Last wheel of a reduction gear in a floor robot: it turns the spindle that drives the wheels, at about 60 rpm. It needs a 4.4:1 ratio from a nylon pinion with 10 teeth, module 0.5, 20°, profile shift +0.3, at 13.4 mm centres. The pinion's teeth run from 0.2 to 3.4 mm above the datum, which is the underside of the spindle's collar.

The spindle is 3 mm, knurled from 1.6 to 6.0; the collar is 4.5 across and 1 high, and rides 0.1 above the housing's floor. When it drives, a bevel gear at its foot pushes the spindle up with about 2 N. The housing leaves a radius of 12 and a height of 6.4, except under a boss of its lid, 4.8 across and 13.4 from the axis, which comes down to 3.4. One more thing passes close by: on the pinion's shaft sits a wheel of 20.7 mm, between 3.4 and 5.9.

Torque is up to 47 mN m running and 220 with the motor stalled. Greased, indoors. 200,000 a year.

A ratio of 4.4 on 10 teeth asks for 44 teeth. The pinion's shift of +0.3 is answered with −0.3 here, so the centre distance stays close to the normal 13.5 mm, and the tip diameter comes to 22.7 mm. Acetal runs well against the nylon pinion and moulds to shape without cutting.

At stall the tooth force is 220 / 11 = 20 N. On a 2.5 mm face that gives about 20 / (2.5 × 0.5 × 0.36) = 44 MPa at the root, below acetal's yield of about 65.

The neighbouring wheel comes within 13.4 − 10.35 = 3.05 mm of the axis. The toothed disc therefore ends at 2.9 mm, below that wheel and the lid's boss, and the hub above it is only about 5.5 mm across, which leaves 0.3 mm.

The hub runs up to 6.2 mm for a long grip on the knurl, with a 2.94 mm bore. A 4.7 mm recess lets the gear sit down over the collar, which does the rubbing on the floor as long as the spindle carries no load. In drive the bevel gear lifts the spindle off the floor, by 0.1 + 6.4 − 6.2 = 0.3 mm at most, and the hub's upper end can rub on the lid. There 2 N on about 14 mm² is 0.14 MPa, which greased acetal bears easily at 60 rpm.

The model, in build123d:

```python
"""Output gear."""

import math
from build123d import *

DRAFT = 1
PLAY, GRIP = 0.2, 0.06  # a running bore is wider, and a pressed bore narrower, than its shaft
SHAFT = 3
COLLAR_D = 4.5
COLLAR_H = 1
MODULE, BACKLASH, SHIFT, FACE = 0.5, 0.12, 0.3, 2.5
OUTPUT = 44
GEAR_H = 6.2
LOW = 0.4
CUT = Mode.SUBTRACT


def lean(height, angle=DRAFT):
    return abs(height) * math.tan(math.radians(angle))


def polar(r, angle):
    return r * math.cos(math.radians(angle)), r * math.sin(math.radians(angle))


def section(*points, blend=None):
    """A half section in (r, z) to revolve; blend maps corners, by number, to radii."""
    with BuildSketch() as half:
        Polygon(*points, align=None)
        for k, r in (blend or {}).items():
            fillet(half.vertices().sort_by_distance((*points[k], 0))[0], r)
    return Plane.XZ * half.sketch


def peg(d, root, tip, mode=Mode.ADD, angle=DRAFT):
    """A drafted boss or cored hole, d across at its tip."""
    ends = d / 2 + lean(tip - root, angle), d / 2
    with Locations((0, 0, (root + tip) / 2)):
        Cone(*(ends if tip > root else ends[::-1]), abs(tip - root), mode=mode)


def hole(d, mouth, end, lead=0.3, angle=0):
    """A hole, d across at the height mouth, with a lead-in chamfer; a deep one narrows toward its end by the angle."""
    way = math.copysign(lead, end - mouth)
    rim = [(d / 2 + lead, mouth), (d / 2, mouth + way)] if lead else [(d / 2, mouth)]
    add(revolve(section((0, mouth), *rim, (d / 2 - lean(end - mouth, angle), end), (0, end)), Axis.Z, mode=Mode.PRIVATE), mode=CUT)


def flank(module, teeth, shift):
    """An involute flank as (radius, half the tooth's angle) from its start to the tip, and the root radius."""
    pitch, pressure = module * teeth / 2, math.radians(20)
    base, root, tip = pitch * math.cos(pressure), pitch - module * (1.35 - shift), pitch + module * (1 + shift)
    half = (math.pi * module / 2 + 2 * shift * module * math.tan(pressure) - BACKLASH / 2) / (2 * pitch) + math.tan(pressure) - pressure
    start = max(base, root)
    radii = [start + (tip - start) * f for f in (0, 0.45, 1)]
    return [(r, math.degrees(half - math.tan(math.acos(base / r)) + math.acos(base / r))) for r in radii], root


def spur(teeth, shift):
    """The outline of a spur gear, with a tooth on +x."""
    points, root = flank(MODULE, teeth, shift)
    (foot, wide), (tip, land) = points[0], points[-1]
    edges = []
    for k in range(teeth):
        mid, after = 360 * k / teeth, 360 * (k + 1) / teeth
        edges += [Edge.make_three_point_arc(*[polar(r, mid + s * a) for r, a in points]) for s in (-1, 1)]
        edges += [Edge.make_line(polar(tip, mid - land), polar(tip, mid + land)), Edge.make_line(polar(root, mid + wide), polar(root, after - wide))]
        if foot > root:
            edges += [Edge.make_line(polar(root, mid + s * wide), polar(foot, mid + s * wide)) for s in (-1, 1)]
    face = Face(Wire.combine(edges)[0])
    return face if face.normal_at().Z > 0 else -face


with BuildPart() as gear:
    extrude(Pos(0, 0, LOW) * spur(OUTPUT, -SHIFT), FACE)
    peg(SHAFT + 2.4, LOW, GEAR_H)
    hole(COLLAR_D + PLAY, LOW, COLLAR_H, 0)
    hole(SHAFT - GRIP, COLLAR_H, GEAR_H)

result = gear.part
```
